Design the shell that holds a cooling fan on the outside of a server's rear panel. There are two on each server, so 4,000 a year. Measure from the fan's axis and outward from the panel.

The fan is 80 mm square and 38 deep, with a 0.8 chamfer round its outlet face, holes on a 71.5 square for 4.8 mm screws, a 76 bore and a 38 hub. It blows outward, about 38 l/s, and weighs 230 g. Its inlet side stands 2 mm off the panel, behind a guard.

Two side plates close the ends and carry the fixing to the panel. Their flanges lie inside this part, from 40.5 to 50.5 mm either side of the axis, and are joined to it 45 mm from the axis and 20 mm out.

There is room for 41.7 mm above and below the axis and 53 mm to each side. Fingers must not reach the blades, and nothing should snag a hand or cable.

With the ends closed by other plates, a plain U is enough: 1 mm galvanised steel, 101 wide, 82.4 high and 41 deep. The depth is the 2 mm stand-off, the 38 mm fan and the sheet. Inside, the fan has 0.2 mm above and below, and its chamfer just clears the 1 mm inside radius of the bends. The width leaves a strip at each side for the plates' flanges.

The grille is cut into the back of the U, which saves a separate guard. Its ring slots are 3.5 to 5 mm wide, too narrow for a finger, and eight 2 mm spokes tie the rings together. The cost is flow: a little over half of the annulus between hub and bore stays open. I cut it by laser, since curved slots would each want their own punch.

Two screws on a diagonal hold the fan. Their heads end 0.2 mm from the bends and their holes 0.85 mm, where folding would pull a hole oval, so they are drilled and countersunk in a jig after folding. The four rivet holes are countersunk too, which keeps the outside smooth.

The part in FreeCAD (millimetres):

```python
"""Fan box."""

from math import cos, radians, sin

import FreeCAD as App
import Part
from FreeCAD import Vector

SIDES = (1, -1)

T = 1  # sheet, and inside bend radius
SINK_D, SINK_HOLE = 5, 3.6  # countersunk rivets
FAN_SCREW_HEAD = 6.5
FAN_SCREW_HOLE = 5.2
FAN_HOLES = 71.5
BOX_W = 101
BOX_H = 82.4
BOX_OUT = 41
RINGS, OUTER_RING, OUTER_RISE, SPOKE = [(13.5, 18.5), (20.5, 24), (26.5, 30), (33, 37)], (41, 45), 56, 2
BOX_RIVETS = [(s * (BOX_W / 2 - 5.5), 0) for s in SIDES]
BOX_SCREWS = [(s * FAN_HOLES / 2, s * FAN_HOLES / 2) for s in SIDES]

Y = Vector(0, 1, 0)
CUT_Y = -BOX_OUT - 2 * T  # the grille cutters start here, in front of the sheet
CUT_L = 4 * T


def bent_block(out, height, radius):
    """A block behind y = 0, with its two far edges rounded."""
    block = Part.makeBox(BOX_W, out, height, Vector(-BOX_W / 2, -out, -height / 2))
    edges = [e for e in block.Edges if e.BoundBox.YMax < -out + 0.01 and e.BoundBox.XLength > 1]
    return block.makeFillet(radius, edges)


def ring(inner, outer):
    """A ring-shaped cutter through the front."""
    start = Vector(0, CUT_Y, 0)
    return Part.makeCylinder(outer, CUT_L, start, Y).cut(Part.makeCylinder(inner, CUT_L, start, Y))


def spoke(angle):
    """A bar across the rings, turned about the fan axis."""
    bar = Part.makeBox(BOX_W, CUT_L, SPOKE, Vector(-BOX_W / 2, CUT_Y, -SPOKE / 2))
    return bar.rotated(Vector(0, 0, 0), Y, angle)


def csk_hole(hole, head, pos, direction):
    """Cutters for a hole through the sheet with a 90 degree countersink."""
    return [
        Part.makeCylinder(hole / 2, T, pos, direction),
        Part.makeCone(head / 2, 0, head / 2, pos, direction),
    ]


box = bent_block(BOX_OUT, BOX_H, 2 * T).cut(bent_block(BOX_OUT - T, BOX_H - 2 * T, T))

spokes = [spoke(angle) for angle in (0, 45, 90, 135)]
for inner, outer in RINGS:
    box = box.cut(ring(inner, outer).cut(spokes))

x, z = BOX_W * cos(radians(OUTER_RISE)), BOX_W * sin(radians(OUTER_RISE))
arcs = ring(*OUTER_RING).cut(spoke(0))
for s in SIDES:
    wedge = Part.makePolygon([
        Vector(0, CUT_Y, 0),
        Vector(s * x, CUT_Y, s * z),
        Vector(-s * x, CUT_Y, s * z),
        Vector(0, CUT_Y, 0),
    ])
    arcs = arcs.cut(Part.Face(wedge).extrude(Y * CUT_L))
box = box.cut(arcs)

for px, pz in BOX_SCREWS:
    box = box.cut(csk_hole(FAN_SCREW_HOLE, FAN_SCREW_HEAD, Vector(px, -BOX_OUT, pz), Y))
for v in SIDES:
    for px, py in BOX_RIVETS:
        pos = Vector(px, -20 + py, v * BOX_H / 2)
        box = box.cut(csk_hole(SINK_HOLE, SINK_D, pos, Vector(0, 0, -v)))

result = box
Part.show(result)
```
